Pipe in a bench vise rests on a pair of these, one on each side of a cross wall, and is pressed down by an upper jaw that passes between them; each takes 5 kN. Measured from the machined seat that it stands on, M8 bolts pass through the wall 11 mm up and 22 mm either side of the middle, and the upper jaw's V can come down to 22.5 mm. The seat is 67 mm long with 6 mm corner radii, 12.5 mm wide in front of the wall but only 8.9 mm behind it, and the upper jaw's holder descends to 32 mm within 18 mm of the middle, 38.5 mm at 23 mm out and 41 mm at 35 mm out. Work runs from 3 mm rod to 60.3 mm steel pipe. Worn ones get replaced, and 10,000 a year go into new vises.

Teeth that bite steel pipe must be much harder than it, so I use O1 tool steel plate, 10 mm thick, milled, hardened to about 50 HRC and blackened.

The V starts 21.5 mm above the seat, 1 mm below the upper jaw's lowest reach, so a 3 mm rod is gripped. Each flank has eight teeth, stepped 4 mm out and 2.5 mm up, which makes 116 degrees. The largest pipe touches 17 mm out, on the fifth tooth. The top ends at 39 mm and stays under the holder. Tooth roots have 0.5 mm radii, and a relief in the middle separates the first teeth.

The plate is 66 mm wide. Its bottom corners are bevelled by 8 mm to clear the rounded ends of the seat, which leaves 50 mm of edge to stand on: behind the wall, 5 kN on 50 x 8.9 mm is 11 MPa. The 9 mm holes are loose on the M8 bolts, so the seat takes the load.

CAD program (CadQuery, mm):

```python
"""Lower jaw, its V open towards +Y.

The first teeth start at Y = 0, so the seat is at Y = -21.5.
LOWER_V, LOWER_BOLT_Z and LOWER_SEAT are heights above the bench.
"""

import cadquery as cq

JAW_T = 10
JAW_HOLE = 9
TOOTH_ROOT = 0.5
RELIEF_R = 1
LOWER_W, LOWER_TEETH, LOWER_V, LOWER_BOLT_X, LOWER_BOLT_Z = 66, (8, 4, 2.5), 40.5, 22, 30
LOWER_SEAT, LOWER_CORNER = 19, 8
LOWER_LAND = (LOWER_TEETH[0] - 1) * LOWER_TEETH[2]
LOWER_BACK, LOWER_BOLT = LOWER_SEAT - LOWER_V, (LOWER_BOLT_X, LOWER_BOLT_Z - LOWER_V)
LOWER_FLANK = [(LOWER_W / 2, LOWER_LAND), (LOWER_W / 2, LOWER_BACK + LOWER_CORNER), (LOWER_W / 2 - LOWER_CORNER, LOWER_BACK)]


def tooth_tips(count, run, rise):
    """Tips of a jaw's teeth, outward from the middle of its V."""
    return [(RELIEF_R + n * run, n * rise) for n in range(count)]


bolt = LOWER_BOLT

tips = tooth_tips(*LOWER_TEETH)
profile = cq.Workplane("XY").moveTo(0, 0)
for (_, root), (x, y) in zip(tips, tips[1:]):
    profile = (
        profile.lineTo(x - TOOTH_ROOT, root)
        .tangentArcPoint((TOOTH_ROOT, TOOTH_ROOT))
        .lineTo(x, y)
    )
for x, y in LOWER_FLANK:
    profile = profile.lineTo(x, y)
half = profile.lineTo(0, LOWER_BACK).close().extrude(JAW_T / 2, both=True)

relief = cq.Workplane("XY").slot2D(4 * RELIEF_R, 2 * RELIEF_R, 90).extrude(JAW_T, both=True)
holes = (
    cq.Workplane("XY")
    .pushPoints([(-bolt[0], bolt[1]), bolt])
    .circle(JAW_HOLE / 2)
    .extrude(JAW_T, both=True)
)

result = half.mirror("YZ", union=True).cut(relief).cut(holes)
```
